We need a part that holds one end of an ion pump's two cathodes and brings them their −7 kV. There is one per pump, so 400 a year.

Measure from the plane in which two ceramic stand-offs end, and from the point midway between them. They are 10 mm across, tapped M3, 22 mm above and below that point. The cathodes run back from the plane on both sides. Their tabs' inner faces are 22.2 mm out, with holes for M3 5.5 mm behind the plane and 37 mm above and below.

The high-voltage lead is a flat strip, 8 mm wide. Its underside is 64.25 mm above the datum point and its centreline 5.5 mm behind the plane. It leaves sideways from the middle. When a customer changes the feedthrough, the lead twists this part by 2 Nm about an upright axis. The cathodes' growth in a bake is taken up at their other end, so be stiff here.

An earthed wall stands 8 mm beyond the plane; keep 3 mm away. Ultra-high vacuum, 350 °C bakes.

One folded piece of 1.5 mm 304L carries the cathodes and forms their terminal, so there is no joint between them to loosen in a bake. It is laser cut, then folded with 1.5 mm inside radii.

The lower part is a channel, 44.4 mm wide outside and 90 mm high. Its legs meet the cathode tabs 22.2 mm from the middle. The 3.4 mm holes in them end 2.3 mm short of the bends, so they stay round.

Above the web a strip 30 mm wide rises and folds back into a level tab, with its top 64.25 mm up. The tab's flat is 8 mm deep, as wide as the lead, which lies on it for 15 mm and is welded there.

The 2 Nm twists the upright strip: 3 × 2000 / (30 × 1.5²) = 89 MPa. 304L yields in shear at about 100 MPa, so the strip springs back. At 0.5 mm it would be 800 MPa, and the strip would stay twisted.

The screw heads on the web keep 8 − 1.5 − 1.65 = 4.85 mm from the earthed wall.

The part in CadQuery (millimetres):

```python
"""Connecting bracket."""

import cadquery as cq

ELEMENT_Z = 71
CELL_D = 22
CELL_L = 28
COLUMNS = 8
ROWS = 4
STRIP_T, STRIP_R = 1.5, 1.5  # screens and connecting bracket
HV_GAP = 6.5
CATHODE_T = 5
CATHODE_H = 90
STAR_T = 0.8
CATHODE_SCREW_HOLE = 3.4
CATHODE_SCREW_X = 98.5
CATHODE_SCREW_PITCH = 74
BRACKET_LEG, TERMINAL_W = 9.5, 30
INSULATOR_L = 14
SHIELD_T = 0.5
LEAD_Z = 136
LEAD_T = 1.5
ANODE_END = COLUMNS * CELL_D / 2
INSULATOR_PITCH = (ROWS - 2) * CELL_D  # the screws' heads lie between two rows of cells
BRACKET_X = ANODE_END + STRIP_T + SHIELD_T + INSULATOR_L
CATHODE_Y = CELL_L / 2 + HV_GAP + CATHODE_T / 2
BRACKET_W = 2 * (CATHODE_Y - STAR_T)
TERMINAL_TOP = LEAD_Z - LEAD_T / 2 - ELEMENT_Z


def cathode_bracket(thick):
    start = cq.Workplane("XY", origin=(-BRACKET_LEG, 0, 0))
    outside = (
        start.box(BRACKET_LEG + thick, BRACKET_W, CATHODE_H, centered=(False, True, True))
        .edges("|Z and >X")
        .fillet(STRIP_R + thick)
    )
    inside = (
        start.box(BRACKET_LEG, BRACKET_W - 2 * thick, CATHODE_H, centered=(False, True, True))
        .edges("|Z and >X")
        .fillet(STRIP_R)
    )
    cathode_holes = (
        cq.Workplane("XZ")
        .center(CATHODE_SCREW_X - BRACKET_X, 0)
        .rarray(1, CATHODE_SCREW_PITCH, 1, 2)
        .circle(CATHODE_SCREW_HOLE / 2)
        .extrude(BRACKET_W, both=True)
    )
    insulator_holes = (
        cq.Workplane("YZ")
        .rarray(1, INSULATOR_PITCH, 1, 2)
        .circle(CATHODE_SCREW_HOLE / 2)
        .extrude(2 * thick, both=True)
    )
    return outside.cut(inside).cut(cathode_holes).cut(insulator_holes)


def cathode_terminal(thick):
    start = cq.Workplane("XY", origin=(-BRACKET_LEG, 0, CATHODE_H / 2))
    height = TERMINAL_TOP - CATHODE_H / 2
    outside = (
        start.box(BRACKET_LEG + thick, TERMINAL_W, height, centered=(False, True, False))
        .edges("|Y and >X and >Z")
        .fillet(STRIP_R + thick)
    )
    inside = (
        start.box(BRACKET_LEG, TERMINAL_W, height - thick, centered=(False, True, False))
        .edges("|Y and >X and >Z")
        .fillet(STRIP_R)
    )
    return outside.cut(inside)


result = cathode_bracket(STRIP_T).union(cathode_terminal(STRIP_T))
```
